This is the white neck of a toy robot that should look modelled from soft dough. It joins the body to the head, and neither moves.

Heights are from the body's flat top, at 0, on the common axis.
- Body: round top of 16.3 mm radius. In its middle stands a cone, 12 mm in diameter at the foot, 9 mm at the top and 1.5 mm high.
- Head: an upright ellipsoid, 18.5 mm in radius and 17.7 mm in half height, centred at 24.2. Its underside is cut flat at 7.5.
- It carries the head, under 10 g, and a child's handling.
- Matt, slightly soft, white right through, and light.
- 50,000 a year.

Softness, colour right through and low weight all point to cured foam, pressed in a shut mould along the axis. Both joints are glued, so each neighbour should find its own place: a conical hollow below centres the piece on the body, and a dish above takes the ellipsoid and its flat. The head sinks in by about 1.5 mm, which hides the glue line and keeps it from sliding.

Between the cone's top and the head's flat 6 mm of foam remain, well above the 3 mm that our foam moulding needs to fill. Outside, the collar is a low dome, 33 mm in diameter and 9 mm high at the rim of the dish. It starts at the body's edge with a small rounded hem, like a ball of dough pressed down by the head.

The model, in CadQuery:

```python
"""Collar."""

import math
import cadquery as cq

BASE_Z = 11.6
BASE_T = 1.2
BODY_H = 39.2
BODY_TOP_R = 16.3
COLLAR_R, COLLAR_H, COLLAR_HEM, NECK_R = 16.5, 9.3, 1, 8.5
PILOT_D, PILOT_H = 12, 1.5
HEAD_R, HEAD_HALF_H, HEAD_Z, HEAD_FLAT = 18.5, 17.7, 76.2, 1
FLOOR_Z = BASE_Z + BASE_T


def arc_middle(start, end, tangent):
    """The middle of the arc that leaves start along tangent and meets end."""
    dx, dy = end[0] - start[0], end[1] - start[1]
    turn = math.atan2(dy, dx) - math.atan2(tangent[1], tangent[0])
    bulge = math.tan(turn / 2) / 2
    return (
        (start[0] + end[0]) / 2 + dy * bulge,
        (start[1] + end[1]) / 2 - dx * bulge,
    )


def head_ball():
    above_flat = (
        cq.Workplane("XY", origin=(0, 0, HEAD_FLAT - HEAD_HALF_H))
        .box(3 * HEAD_R, 3 * HEAD_R, 3 * HEAD_HALF_H, centered=(True, True, False))
    )
    return (
        cq.Workplane("YZ")
        .moveTo(0, -HEAD_HALF_H)
        .ellipseArc(HEAD_R, HEAD_HALF_H, -90, 90)
        .close()
        .revolve(360, (0, 0), (0, 1))
        .intersect(above_flat)
    )


def pilot():
    """The body's top is drawn up into the collar"""
    return (
        cq.Workplane("YZ")
        .polyline([(0, 0), (PILOT_D / 2, 0), (PILOT_D / 2 - PILOT_H, PILOT_H), (0, PILOT_H)])
        .close()
        .revolve(360, (0, 0), (0, 1))
    )


def make_collar():
    """A low dome, dished by the head."""
    foot, hem, neck = (BODY_TOP_R, 0), (COLLAR_R, COLLAR_HEM), (NECK_R, COLLAR_H)
    return (
        cq.Workplane("YZ")
        .moveTo(0, 0)
        .lineTo(*foot)
        .threePointArc(arc_middle(hem, foot, (0, -1)), hem)
        .threePointArc(arc_middle(hem, neck, (-0.12, 1)), neck)
        .lineTo(0, COLLAR_H)
        .close()
        .revolve(360, (0, 0), (0, 1))
        .cut(pilot())
        .cut(head_ball().translate((0, 0, HEAD_Z - FLOOR_Z - BODY_H)))
    )


result = make_collar()
```
